A camera mast on a mobile robot tilts about a horizontal shaft. A column holds one end of the shaft; this part holds the other and ends the mast's travel.

Datum: the shaft's axis at the column's face; u forward, v away from the column, w up, in mm.

- Shaft: 10 mm, ending at v 34, in a 6800 bearing (10 x 19 x 5).
- Mast foot: v 2 to 26, and ±12 along u when upright. Its square front lower corner is 22 below the axis.
- The mast must stop 3° behind upright and 3° beyond level forward. Its drive slips at 12 Nm.
- Column: a flat face, 6 mm wall, tappable, reaching 29 either side of the axis and far below it.
- A cabinet wall stands at v 39.
- On a 35° side slope the bearing takes 120 N.
- Outdoors, hosed down. 40 a year.

The part reaches round the mast's foot: a block below it, against the column, and an 8 mm plate beyond it, at v 28 to 36. That leaves 2 mm to the foot and 3 mm to the cabinet.

The bearing sits in a 5 mm deep bore from the inner side, against a 3 mm shoulder.

One lug on the block stops the mast both ways. Its rear face, at u 13.1, meets the foot's lower corner at 3° behind upright. Its top, 13.2 below the axis, meets the foot's front at 3° past level. In the first case 12 Nm on a 21 mm lever gives about 570 N. It acts 9 mm above the lug's root, which is 10.9 x 36 mm, so the stress is about 7 MPa.

Two sunk M5 screws, 40 and 58 below the axis, hold it to the column. Milling from one block of aluminium 6061-T6 keeps bearing seat and stops in one piece.

CAD program (build123d, mm):

```python
"""Cheek. Holds the outer bearing of the mast's pivot. The lower corner and the front of the mast's foot meet the lug at the ends of the range.
Drawn from the robot's origin, with x forward, y to the robot's left and z up: the brief's datum lies at (272, 20, 324), and its v runs toward -y."""

from collections import namedtuple
from build123d import *

TIGHT = 0.01  # interference of a bearing's ring
MAST_AT = (272, 6, 324)
COLUMN_Y0 = 20
CHEEK_Y = -16
CHEEK_T = 8
MAST_STOP = (13.1, 24, 13.2)
CLEARANCE = {3: 3.4, 4: 4.5, 5: 5.5, 6: 6.6}
CAP = "ISO4762"
SUNK = "ISO10642"
CAP_HEAD = {3: 5.5, 4: 7, 5: 8.5, 6: 10}
FROM_TOP = (Align.CENTER, Align.CENTER, Align.MAX)
ABOUT = Rot(0, 180, 0)
HERE = Location()


def rightward(x, z, y=0):
    """A frame whose z points to the robot's right and whose y points up."""
    return Pos(x, y, z) * Rot(90, 0, 0)


def leftward(x, z, y=0):
    return rightward(x, z, y) * ABOUT


def across(y):
    """A sketch plane with the robot's x and z; extrusions go to the right."""
    return Plane.XZ.offset(-y)


def on_right(y, points):
    return [rightward(x, z, y) for x, z in points]


def on_left(y, points):
    return [leftward(x, z, y) for x, z in points]


PIVOT = (MAST_AT[0], MAST_AT[2])
Screws = namedtuple("Screws", "kind d length places")
CHEEK_SCREWS = Screws(CAP, 5, 35, on_right(CHEEK_Y + 6.5, [(PIVOT[0], z) for z in (266, 284)]))


def bore(places, d, depth):
    """Holes from each place down its z."""
    with Locations(*places):
        Cylinder(d / 2, depth, align=FROM_TOP, mode=Mode.SUBTRACT)


def seen_from(origin, screws, frames):
    return [origin.inverse() * frame * place for frame in frames for place in screws.places]


def clearance(screws, origin=HERE, frames=(HERE,), sink=0):
    """Clearance holes, countersunk or counterbored where the head asks for it. origin: where the piece lies among the screws."""
    places, d = seen_from(origin, screws, frames), CLEARANCE[screws.d]
    bore(places, d, screws.length)
    if screws.kind == SUNK:
        mouth = 2.24 * screws.d + 0.1
        with Locations(*places):
            Cone(d / 2, mouth / 2, (mouth - d) / 2, align=FROM_TOP, mode=Mode.SUBTRACT)
    if sink:
        bore(moved_up(places, sink), CAP_HEAD[screws.d] + 1, sink)


def moved_up(places, by):
    return [place * Pos(0, 0, by) for place in places]


def outline(*corners, mode=Mode.ADD):
    """A polygon of the current sketch; a third number rounds that corner."""
    with BuildSketch() as shape:
        Polygon(*[corner[:2] for corner in corners], align=None)
        for x, y, *r in corners:
            if r:
                fillet(shape.vertices().sort_by_distance((x, y, 0))[0], r[0])
    add(upward(shape.face()), mode=mode)


def upward(face):
    return face if face.normal_at().Z > 0 else -face


(x, z), (face, front, top) = PIVOT, MAST_STOP
foot = [(x - 15, z - 68, 4), (x + 15, z - 68, 4), (x + 15, z - 45, 12), (x + front, z - 34, 6), (x + front, z - top, 0.5)]
with BuildPart() as piece:
    with BuildSketch(across(CHEEK_Y)):
        outline(*foot, (x + 15, z - top, 4.5), (x + 15, z + 15, 14), (x - 15, z + 15, 14))
    extrude(amount=-CHEEK_T)
    with BuildSketch(across(CHEEK_Y)):
        outline(*foot, (x + face, z - top, 0.5), (x + face, z - 30, 4.5), (x - 15, z - 30))
    extrude(amount=CHEEK_Y - COLUMN_Y0)
    bore(on_left(CHEEK_Y + CHEEK_T, [PIVOT]), 19 - TIGHT, 5)  # 6800 bearing
    bore(on_left(CHEEK_Y + CHEEK_T, [PIVOT]), 16, CHEEK_T)
    clearance(CHEEK_SCREWS, sink=6.5)

result = piece.part
```
